The user sets the air pressure of a plasma cutter with this knob: lifted by 2.5 mm it turns an adjusting screw with 0.4 N m, and pushed down it must lock. It sits over a fixed round neck, 22 mm across, whose top face, round a 12.2 mm hole, is the datum. On that face stand 12 teeth, 2 mm high, 2.2 mm wide and 3 mm long radially, centred on a radius of 8.7 mm. The screw's 6.5 mm square, its corners turned to 8.5 mm, runs from 2 mm below the datum to 4.5 mm above, where a screw with a 7.6 mm head limits the lift. An O-ring on the neck, 7 mm below the datum, stands 23 mm across and should hold the knob up by friction. The roof around it has a 38 mm hole. Yearly need: 4,000.

The knob slides on a neck and a square drive, so I mould it in acetal, which runs well against both. It is 28 mm across at the skirt and 20 mm high, which leaves 5 mm all round in the roof's hole, and 22 grooves give grip.

Four ribs, 1.2 mm thick, hang from the ceiling down to the neck's top face. Pressed down, they drop into the roughly 2.4 mm gaps between the teeth. Lifted by 2.5 mm, they clear the 2 mm teeth by 0.5 mm.

The square hole is 6.7 mm wide and 3.5 mm long, and stays fully on the drive at both heights. Above it a well takes the retaining screw's head; its floor meets the head after 2.5 mm. The bore is about 22.5 mm at the O-ring, so the ring is squeezed and drags enough to hold the knob up.

CAD program (CadQuery, mm):

```python
"""Pressure knob. Lifted, it turns the adjusting screw by its square; pressed down, its four ribs sit between the neck's teeth.

z = 0 is the knob's foot, 13 below the neck's top face (the datum) when the knob is pressed down.
KNOB_FOOT, BONNET_CEILING and BONNET_TOP are heights on another scale, on which the datum is BONNET_TOP.
"""

import cadquery as cq

ROOT_R, SEAT_R = 0.6, 0.4  # inside corners: under the ceiling, and in the grip grooves
NECK_D = 22
BONNET_CEILING = 52
BONNET_TOP = 54
KNOB_FOOT, KNOB_H, KNOB_D, KNOB_TOP_D, KNOB_GROOVES, KNOB_LIFT = 41, 20, 28, 27, 22, 2.5
DRIVE_D = 8.5
DRIVE_FLATS = 6.5
DRIVE_L = 6.5
KNOB_HUB_D = 11.6
LOCK_RIBS = 4
KNOB_WELL = BONNET_CEILING + DRIVE_L - KNOB_LIFT - KNOB_FOOT


def outline(points):
    """A closed outline; a corner (u, v, r) is rounded to r."""
    sketch = cq.Sketch().polygon([p[:2] for p in points + points[:1]])
    for u, v, r in (p for p in points if len(p) == 3):
        sketch = sketch.vertices(cq.selectors.NearestToPointSelector((u, v, 0))).fillet(r).reset()
    return sketch


def groove_section(radius, w):
    return outline([(radius - 0.6, -w, SEAT_R), (radius + 1, -w - 0.4), (radius + 1, w + 0.4), (radius - 0.6, w, SEAT_R)])


r, top, inside, ceiling = KNOB_D / 2, KNOB_TOP_D / 2, NECK_D / 2 + 0.32, KNOB_H - 2
hub, well = BONNET_CEILING + 0.5 - KNOB_FOOT, KNOB_WELL

groove = (
    cq.Workplane("XY")
    .placeSketch(groove_section(r, 0.35), groove_section(top, 0.55).moved(cq.Location(cq.Vector(0, 0, KNOB_H))))
    .loft()
)

section = outline(
    [(inside + 0.5, 0), (r, 0), (top, KNOB_H, 1), (DRIVE_D / 2 + 0.3, KNOB_H), (DRIVE_D / 2 + 0.2, well), (0, well), (0, hub), (KNOB_HUB_D / 2, hub),
     (KNOB_HUB_D / 2 + 0.1, ceiling, ROOT_R), (inside - 0.17, ceiling, ROOT_R), (inside, 1.2)]
)
part = cq.Workplane("XZ").placeSketch(section).revolve(360, (0, 0, 0), (0, 1, 0))

for i in range(KNOB_GROOVES):
    part = part.cut(groove.rotate((0, 0, 0), (0, 0, 1), i * 360 / KNOB_GROOVES))

drive = (
    cq.Workplane("XY", origin=(0, 0, hub))
    .circle(DRIVE_D / 2 + 0.1)
    .extrude(well - hub)
    .intersect(
        cq.Workplane("XY", origin=(0, 0, hub))
        .rect(DRIVE_FLATS + 0.2, DRIVE_FLATS + 0.2)
        .extrude(well - hub)
    )
)

ribs = (
    cq.Workplane("XY", origin=(0, 0, ceiling))
    .polarArray(9.8, 0, 360, LOCK_RIBS)
    .rect(4.4, 1.2)
    .extrude(BONNET_TOP - KNOB_FOOT - ceiling, taper=0.5)
)

result = part.cut(drive).union(ribs)
```
